The suction fan of a window-cleaning robot hangs under its motor. This part holds the motor over the fan's housing and leads the wet exhaust up through the robot's roof, away from the electronics.

Heights are from the housing's top face, on the fan's axis:
- The housing's bore is 74.8 mm across at the top. Screws (ST2.9) go down at (±15, ±42).
- The impeller is 64 mm across, its shroud 66 mm. Its back is at -2 mm, its hub at -1 mm. Its inlet is 28 mm across.
- The motor is 41 mm across and 13.5 mm high. Its face must sit at +5 mm. It has a 10 mm boss, and M3 holes at (±9.5, 0) and (0, ±12.5).
- The roof's opening is 79.4 mm across; its top is at +19 mm.
- Three 1.4 mm motor wires leave toward +y, below the roof, and must not touch the turning motor case.
- 22,000 rpm, 42 W in, about 7 W of it heat.

The motor sits on a 2 mm plate at +5 mm, hollowed from below to keep it that thin and to take the heads of the motor's screws, clear of the impeller. Round it, six curved vents let the air rise. They total about 1,150 mm², nearly twice the inlet's 616 mm², so they don't throttle the fan.

A stack 78.2 mm across carries the air up to +19 mm, through the roof's opening with 0.6 mm of room. A second, inner wall stands round the motor and keeps the wires off its turning case. This wall has two 9 mm gaps, toward +y and -y; the wires leave by the one toward +y and a notch in the stack's rim.

Six short vanes reach down into the housing. They stop the air's swirl, and their outer edges centre the mount in the 74.8 mm bore, so the impeller stays in line with its inlet.

Glass-filled PA6 stays stiff beside a warm motor. The mount is injection moulded, parted at the face that lies on the housing, and every feature draws along the axis.

The model, in CadQuery:

```python
"""Motor mount. The top face of the fan's housing, here called the seat, is at z = 27 (SEAT_TOP); z rises toward the roof."""

from math import atan2, cos, degrees, hypot, radians, sin, tan
import cadquery as cq

WALL = 2
DRAFT, CORE_DRAFT = 1, 0.6
LEAD_IN = 0.3
INSIDE_R, THIN_R = 1, 0.8  # in the corners of walls, and of thin walls
CLEAR = 3.2
SIDES = (1, -1)
SHELL_TOP = 46
SEAT_TOP = 27
SEAT_R = 39.4
FAN_SCREWS = [(a * 15, b * 42) for a in SIDES for b in SIDES]
IMPELLER_R = 32
SHROUD_RIM = (IMPELLER_R, 19.5)
FAN_MOTOR_Z = 32
FAN_MOTOR_D = 41
FAN_MOTOR_HOLES = [(a * 9.5, 0) for a in SIDES] + [(0, b * 12.5) for b in SIDES]  # M3 on the 19 x 25 cross
VENTS, GUARD_D, GUARD_Z, GUARD_GAP = 6, 46.4, 46, 9
STACK_D, STACK_T, STACK_NOTCH = 2 * SEAT_R - 0.6, 1.4, 41.3  # the stack leads the wet air past the boards, through the shell's roof


def post(z0, z1, d, taper=CORE_DRAFT):
    """A round post that stands on z0 and is d across at z1."""
    height = abs(z1 - z0)
    way = 1 if z1 > z0 else -1
    foot = d / 2 + height * tan(radians(taper))
    return cq.Workplane(
        obj=cq.Solid.makeCone(foot, d / 2, height, cq.Vector(0, 0, z0), cq.Vector(0, 0, way))
    )


def bores(part, spots, z0, d, way=-1):
    """Holes that are d across, with a lead-in at their mouth z0, and run up (way = 1) or down (way = -1)."""
    mouth = cq.Workplane(cq.Plane((0, 0, z0), (1, 0, 0), (0, 0, -way)))
    return part.copyWorkplane(mouth).pushPoints(spots).cskHole(d, d + 2 * LEAD_IN, 90)


def polar(r, angle):
    return r * cos(radians(angle)), r * sin(radians(angle))


def fan_flange():
    flange = cq.Workplane(origin=(0, 0, SEAT_TOP)).circle(SEAT_R + 0.3).extrude(WALL)
    for x, y in FAN_SCREWS:
        lug = (
            cq.Workplane(origin=(0.9 * x, 0.9 * y, SEAT_TOP))
            .slot2D(0.2 * hypot(x, y) + 8, 8, degrees(atan2(y, x)))
            .extrude(WALL)
        )
        flange = flange.union(lug)
    return flange


top, inner = SEAT_TOP + WALL, SEAT_R - WALL
mount = (
    fan_flange()
    .union(post(top, SHELL_TOP, STACK_D))
    .cut(post(SHELL_TOP, top, STACK_D - 2 * STACK_T - 0.36).edges("<Z").fillet(THIN_R))
)

# A guard keeps the wires off the rotor; they leave by a notch in the stack
notch = (
    cq.Workplane(origin=(0, STACK_D / 2, SHELL_TOP))
    .rect(7, 6)
    .extrude(STACK_NOTCH - SHELL_TOP, taper=DRAFT)
)
mount = mount.cut(notch).union(post(top, GUARD_Z, GUARD_D))
reach = GUARD_D / 2 + 1
mount = mount.edges(
    cq.selectors.BoxSelector((-reach, -reach, top - 1), (reach, reach, top + 1), boundingbox=True)
).fillet(INSIDE_R)
mount = mount.cut(post(GUARD_Z, FAN_MOTOR_Z, FAN_MOTOR_D + 2.2).edges("<Z").fillet(THIN_R))
gap = (
    cq.Workplane(origin=(0, 0, GUARD_Z))
    .rect(GUARD_GAP, GUARD_D + 2)
    .extrude(FAN_MOTOR_Z - GUARD_Z, taper=DRAFT)
)
mount = mount.cut(gap)
mount = mount.cut(
    post(SEAT_TOP, FAN_MOTOR_Z - WALL, FAN_MOTOR_D + 1.6, 30).edges(">Z").fillet(INSIDE_R)
)

middle = inner - 4.5
start, end = 11, 360 / VENTS - 11
vent = (
    cq.Workplane(origin=(0, 0, SEAT_TOP))
    .moveTo(*polar(middle + 3.5, start))
    .threePointArc(polar(middle + 3.5, (start + end) / 2), polar(middle + 3.5, end))
    .threePointArc(
        (polar(middle, end)[0] + polar(3.5, end + 90)[0], polar(middle, end)[1] + polar(3.5, end + 90)[1]),
        polar(middle - 3.5, end),
    )
    .threePointArc(polar(middle - 3.5, (start + end) / 2), polar(middle - 3.5, start))
    .threePointArc(
        (polar(middle, start)[0] + polar(3.5, start - 90)[0], polar(middle, start)[1] + polar(3.5, start - 90)[1]),
        polar(middle + 3.5, start),
    )
    .close()
    .extrude(WALL)
)
vane = (
    cq.Workplane(origin=(inner - 1.6, 0, SEAT_TOP))
    .placeSketch(cq.Sketch().rect(3, 1.6).vertices().fillet(0.5))
    .extrude(SHROUD_RIM[1] - 1 - SEAT_TOP, taper=1.2)
)
for k in range(VENTS):  # vanes that stop the swirl and centre the mount in the seat
    angle = k * 360 / VENTS
    mount = mount.cut(vent.rotate((0, 0, 0), (0, 0, 1), angle))
    mount = mount.union(vane.rotate((0, 0, 0), (0, 0, 1), angle))

mount = bores(mount, [(0, 0)], FAN_MOTOR_Z, 10.2)
mount = bores(mount, FAN_MOTOR_HOLES, FAN_MOTOR_Z - WALL, CLEAR, way=1)
mount = bores(mount, FAN_SCREWS, top, CLEAR)

result = mount
```
